A guard and air duct for one propeller of an indoor quadcopter. Two per craft, 600 a year: the same piece serves front left and, turned half round, rear right.

Datum: rotor axis at the frame's upper face, nose toward −y, mm. The propeller is 75 across, its tips 17 to 20 up. Allow 0.8 for spin, fit and shape errors. The frame offers two holds:

- a round standoff, 5 across and 30 high, at (−53, 0). Only its top 8 is free, and a plate closes it above.
- a 3 thick arm, 7 wide, running out under the duct to an M3 hole at (37.4, −25.1), bolted from below.

Three motor wires, 1.4 thick, leave side by side along the arm toward the craft's middle, at 146° from +x. The next duct's axis is at (0, 90), so stay within 45 of your own on that side. People and walls will push the rim with 20 N. It must come off without disturbing the wires.

Errors take 0.8 mm, so a 78 mm bore with 1.5 mm at the tips leaves 0.7 in hand. The wall is 2 mm. As a plain ring 30 mm high, pushed with 20 N, it sees about 13 MPa, which PETG bears. It may still flex enough for the blades to touch, so that needs a test.

Above the blade tips the bore opens in an elliptical intake, 4 mm wide and 10 high, and the outside flares to 89.5 mm. This stiffens the rim and leaves 0.5 mm to the next duct.

An 8 mm high eye grips the standoff's free top on three lands, 0.06 mm tight, at its waist only, so it can be pushed on by hand. The lug is 17.4 mm high: with the 3 mm arm and a 4 mm lock nut it suits an M3 × 25 screw. A 6 × 2.4 mm notch straddles the wires, so the duct lifts straight off.

Printed upright, its layers run round the ring. The flare reaches 45° at most, and only the eye needs supports.

The model, in FreeCAD:

```python
"""Duct A. Front left and rear right. The eye is pushed on a standoff, the lug is bolted to the arm's tip."""

import math
import FreeCAD as App
import Part
from FreeCAD import Vector

MOTOR_X, MOTOR_Y = 67, 45
POST_X = 14  # the standoffs stand in line with the motors
ARM_ANGLE = math.degrees(math.atan2(MOTOR_Y, MOTOR_X))
M3_CLEAR = 3.2
TIP_PAD_D = 8.5
TIP_REACH = 45
POST_D = 5
POST_L = 30
DUCT_BORE, DUCT_WALL, DUCT_H, LIP_D = 78, 2, POST_L, 89.5  # tip gap 1.5, of which spin takes 0.3, screw play 0.3 and the print 0.2
BELLMOUTH, FLARE_Z, LIP_EDGE = (4, 10), 23, 1
EYE_D, EYE_H = 8, 8
EYE_BORE, FLUTE_D, FLUTE_OUT, LEAD_IN = POST_D - 0.06, 4, 0.65, 0.3  # three lands between the flutes of the eye grip the standoff
EYE_LAND = 2.6  # the closed eye grips at its waist, and goes on with about 50 N
LUG_D, LUG_H = TIP_PAD_D, 17.4
WIRE_NOTCH, NOTCH_R = (6, 2.4), 1  # for the motor leads
ORIGIN, Z_AXIS = Vector(0, 0, 0), Vector(0, 0, 1)


def fluted_hole():
    """A hole with three lands, one of them toward +x."""
    flutes = []
    for angle in (60, 180, 300):
        a = math.radians(angle)
        centre = Vector(FLUTE_OUT * math.cos(a), FLUTE_OUT * math.sin(a), 0)
        flutes.append(Part.makeCylinder(FLUTE_D / 2, DUCT_H, centre))
    return Part.makeCylinder(EYE_BORE / 2, DUCT_H).multiFuse(flutes).removeSplitter()


bore, wall, lip = DUCT_BORE / 2, DUCT_BORE / 2 + DUCT_WALL, LIP_D / 2
eye = App.Placement(Vector(POST_X - MOTOR_X, 0, 0), App.Rotation(Z_AXIS, 180)).toMatrix()
lug_turn = App.Rotation(Z_AXIS, -ARM_ANGLE)
lug = App.Placement(lug_turn.multVec(Vector(TIP_REACH, 0, 0)), lug_turn).toMatrix()

webs = []
for place, wide, foot, high in ((eye, EYE_D, DUCT_H - EYE_H, EYE_H), (lug, LUG_D, 0, LUG_H)):
    r = wide / 2
    sides = Part.makePolygon([Vector(0, -r, foot), Vector(-lip, -r, foot), Vector(-lip, r, foot), Vector(0, r, foot)])
    tip = Part.Arc(Vector(0, r, foot), Vector(r, 0, foot), Vector(0, -r, foot)).toShape()
    web = Part.Face(Part.Wire(sides.Edges + [tip])).extrude(Vector(0, 0, high))
    webs.append(web.transformed(place))

flare_start, flare_end = Vector(wall, 0, FLARE_Z - DUCT_WALL), Vector(lip, 0, DUCT_H - LIP_EDGE)
flare = Part.BSplineCurve()
flare.interpolate(Points=[flare_start, flare_end], InitialTangent=Vector(0, 0, 1), FinalTangent=Vector(1, 0, 1).normalize())
outline = Part.makePolygon([flare_end, Vector(lip, 0, DUCT_H), Vector(0, 0, DUCT_H), ORIGIN, Vector(wall, 0, 0), flare_start])
duct = Part.Face(Part.Wire(outline.Edges + [flare.toShape()])).revolve(ORIGIN, Z_AXIS, 360)
duct = duct.multiFuse(webs).removeSplitter()

# throat and bellmouth
mouth_x, mouth_z = bore + BELLMOUTH[0], DUCT_H - BELLMOUTH[1]
mouth_top, mouth_foot = Vector(mouth_x, 0, DUCT_H), Vector(bore, 0, mouth_z)
ellipse = Part.Ellipse(mouth_top, mouth_foot, Vector(mouth_x, 0, mouth_z))
bellmouth = Part.ArcOfEllipse(ellipse, 0, math.pi / 2).toShape()
outline = Part.makePolygon([mouth_top, Vector(0, 0, DUCT_H), ORIGIN, Vector(bore, 0, 0), mouth_foot])
throat = Part.Face(Part.Wire(outline.Edges + [bellmouth])).revolve(ORIGIN, Z_AXIS, 360)
duct = duct.cut(throat)

notch = Part.makeBox(4 * DUCT_WALL, WIRE_NOTCH[0], 2 * WIRE_NOTCH[1],
                     Vector(wall - 2 * DUCT_WALL, -WIRE_NOTCH[0] / 2, -WIRE_NOTCH[1]))
notch = notch.makeFillet(NOTCH_R, [e for e in notch.Edges if abs(e.Length - 4 * DUCT_WALL) < 1e-6])
notch.rotate(ORIGIN, Z_AXIS, 180 - ARM_ANGLE)
duct = duct.cut(notch)

duct = duct.cut(fluted_hole().transformed(eye))
for z, way in ((DUCT_H - EYE_H, 1), (DUCT_H, -1)):
    cone = Part.makeCone(POST_D / 2 + LEAD_IN, EYE_BORE / 2 - 0.01, (EYE_H - EYE_LAND) / 2, Vector(0, 0, z), Vector(0, 0, way))
    duct = duct.cut(cone.transformed(eye))
duct = duct.cut(Part.makeCylinder(M3_CLEAR / 2, LUG_H).transformed(lug))  # a close fit, which centres the duct

result = duct.removeSplitter()
Part.show(result)
```
